One link passes the spring's throw from a beam to a rocker, close beside the main shaft of a switch drive. The shaft is 28.6 mm in diameter in the link's plane, and its centre is the datum (x right, z up, in mm).

| Place | Pin at the beam | Pin at the rocker |
|---|---|---|
| Open | -102.7, -4.1 | 4.7, -27.6 |
| Closed | -64.0, 5.8 | 43.6, -16.2 |
| Earthed | -136.0, 5.8 | -30.7, -25.7 |

Both pins are 10 mm. The first belongs to the link and turns in the beam's bush. The second belongs to the rocker, and the link turns on it with a bush 12 mm outside and 6 mm long. The force is up to 2.2 kN, thrown in about 50 ms, for 1,000 operations. Make 1,500 a year.

The pins are 110 mm apart. In the closed place a straight line between them passes only 7 mm from the shaft's centre, and the shaft's radius is 14.3 mm, so a straight link would run into it. I bow the link 22 mm downwards. With a 22 mm wide strip that leaves about 3 mm to the shaft.

The bow costs bending: 2.2 kN x 22 mm = 48 N m. In a section 22 x 9.53 mm that is 63 MPa, plus 10 MPa of direct stress. Wear steel takes this with plenty left for the shock of the throw, and it comes off the laser flat and ready to ream.

The beam end has a 10 mm bore for a pressed pin, which the full 9.53 mm thickness holds square. The rocker end is bored 12 mm for the bush. The plate is deburred, zinc plated and baked, since hard steel can turn brittle in the plating bath.

The part in build123d (millimetres):

```python
"""Link, drawn flat: the origin is the centre of the beam pin's bore, not the main shaft; x runs to the rocker pin, and the bow, downwards in the drive, is toward -y."""

from build123d import *

LEVER_T = 9.53


def polar(radius, angle):
    return Vector(radius, 0).rotate(Axis.Z, angle)


MIDDLE = Vector(-100, 0)
SHAFT_Z = 142
SIDES = (0, 180)
SHAFTS = [MIDDLE + polar(SHAFT_Z, side - 90) for side in SIDES]
TRIGGER_R = 94
TRIGGER_TURN = 45
TRIGGER_A = 90 + TRIGGER_TURN / 2
MAIN_PIN = polar(28, 279.7)
PIN_D = 10
LINK_W = 22
LINK_BOW = 22
LINK_BUSH = (12, 6)
BEAM_PINS = [at + polar(TRIGGER_R, TRIGGER_A + side) for at, side in zip(SHAFTS, SIDES)]
BEAM = BEAM_PINS[1] - BEAM_PINS[0]
BEAM_EYE = 61
LINK_AT = BEAM_PINS[0] + BEAM.normalized() * BEAM_EYE
LINK = MAIN_PIN - LINK_AT


def rounds(holes):
    for x, y, d in holes:
        with Locations((x, y)):
            Circle(d / 2, mode=Mode.SUBTRACT)


with BuildPart() as link:
    with BuildSketch():
        SlotArc(Edge.make_three_point_arc((0, 0), (LINK.length / 2, -LINK_BOW), (LINK.length, 0)), LINK_W)  # bowed round the main shaft
        rounds([(0, 0, PIN_D), (LINK.length, 0, LINK_BUSH[0])])
    extrude(amount=LEVER_T)

result = link.part
```
